Design the outer skin of a small robot's forearm, measured from the elbow's axis toward the hand. It slides over a core that fills a 36.2 mm circle near the elbow and then runs on 22 mm square to 89.8 mm, where a 26.4 mm wide wrist frame clamps it from outside with two M3 screws 6.5 mm either side of the middle; a 10 x 4 mm plug must pass between them. The frame's shelf runs back over the skin to 70 mm, its underside 19.9 mm above the axis. At the elbow a fork with legs 30 mm over the outside, and a bearing rim of 10 mm diameter out to 17 mm on one side, turns within the skin while the joint folds 105° upward and 90° down against an upper arm that ends 21.6 mm from the axis, where it stands out 15.1 mm from its line through the axis on the side that folds up and 20.1 mm on the other, and a lead loops in from below to a grip 39 mm along and 3.2 mm off the middle, toward the bearing. It takes only clamping and knocks in a classroom; 200 a year.

The core's 36.2 mm circle plus 0.2 mm clearance and a 1.2 mm wall gives a round skin of 39 mm. I print it in white resin, upright with the wrist end toward the plate, but raised on supports: flat on the plate, the floor's openings would be blocked and the shell would be a closed cup as far as the vent, 26 mm on. The ledges at 77 mm, up to 6.5 mm wide, and the vent's edge at 61 mm need supports too. The wrist end closes to a 1.2 mm floor, which the wrist frame clamps against the core, so the shell needs no screws of its own.

At the elbow only two cheeks remain, 21 mm high, which cover the fork's sides. The bearing's rim passes inside them. Between the cheeks the skin is cut back to 14 mm below and to between 18 and 21.5 mm on top, because the upper arm comes closest there at 105°.

A slot 8 mm wide runs underneath to 46 mm, so the lead's loop can move and reach its grip. Toward the wrist the sides flatten to 26 mm, to run into the frame. The top is flat there too, 19.7 mm above the axis, which leaves 0.2 mm under the frame's shelf. A slot of 5.6 x 12 mm in the floor passes the plug.

The part in CadQuery (millimetres):

```python
"""Forearm shell."""

import cadquery as cq

GAP = 0.2                       # height of the flat top near the wrist above the round skin
ARM_WALL = 1.2
CLEAR = {2: 2.4, 2.2: 2.6, 2.5: 2.9, 3: 3.4, 4: 4.5}
SHEET = 2
SLIM_FACE = 13
SLIM_SOCKET = 3.2
PLUG_SLOT = (5.6, 12)                           # a slot that a plug is threaded through
FORE_D, FORE_X = 39, (2, 91)
FORE_CUT = (14, 10.5)                           # elbow cut-out: length, height above the axis
FORE_RELIEF = (18, 21.5)                        # its length on top, at the cheeks and the crest: cut back so that the elbow folds fully
LOOP_SLOT = (8, 46)
FORE_FLAT, FORE_SOLE, FLAT_FROM = 13, 14.5, 77
VENT_X, VENT_Z = (61, 65), 14.5
POCKET_FROM = 13
FRAME_SCREW = 6.5


def block(xs, ys, zs, r=0, along="Z"):
    """A block between three pairs of faces, its edges along one axis rounded."""
    lows, highs = zip(*(sorted(pair) for pair in (xs, ys, zs)))
    solid = cq.Workplane(origin=lows).box(*(b - a for a, b in zip(lows, highs)), centered=False)
    return solid.edges("|" + along).fillet(r) if r else solid


def both(size):
    return -size, size


def about(middle, width):
    return middle - width / 2, middle + width / 2


def forearm_body(inset):
    flat_x = (FLAT_FROM - inset, FORE_X[1])
    body = (
        cq.Workplane("YZ", origin=(FORE_X[0] - inset, 0, 0))
        .circle(FORE_D / 2 - inset)
        .extrude(FORE_X[1] - FORE_X[0])
        .cut(block(flat_x, both(FORE_D), (inset - FORE_SOLE, -FORE_D)))
        .union(block((VENT_X[1] + inset, FORE_X[1] - inset), both(FORE_FLAT - inset),
                     (-5, FORE_D / 2 + GAP - inset), r=3 - inset, along="X"))
    )
    for s in both(1):
        body = body.cut(block(flat_x, (s * (FORE_FLAT - inset), s * FORE_D), both(FORE_D)))
    return body


length, height = FORE_CUT
side = (
    cq.Workplane("XZ")
    .polyline([(FORE_X[0], -height), (length, -height), (length, -FORE_D), (FORE_X[1], -FORE_D), (FORE_X[1], FORE_D),
               (FORE_RELIEF[1], FORE_D), (FORE_RELIEF[1], FORE_D / 2 - 2), (FORE_RELIEF[0], height), (FORE_X[0], height)])
    .close()
    .extrude(FORE_D, both=True)
    .edges("|Y").edges("<X").fillet(4)
)
screws = (
    cq.Workplane("YZ", origin=(FORE_X[1], 0, 0))
    .pushPoints([(y, 0) for y in both(FRAME_SCREW)])
    .circle(CLEAR[3] / 2)
    .extrude(-ARM_WALL)
)

result = (
    forearm_body(0)
    .cut(forearm_body(ARM_WALL))
    .intersect(side)
    .cut(block((0, POCKET_FROM + 1), both(SLIM_FACE + SHEET + 0.7), both(height)))
    .cut(block(VENT_X, both(FORE_D), (VENT_Z, FORE_D)))
    .cut(block((0, LOOP_SLOT[1]), about(-SLIM_SOCKET / 2, LOOP_SLOT[0]), (-FORE_D, -height), r=3))
    .cut(block((FORE_X[1] - ARM_WALL, FORE_X[1]), about(0, PLUG_SLOT[0]), about(0, PLUG_SLOT[1]), r=1, along="X"))
    .cut(screws)
)
```
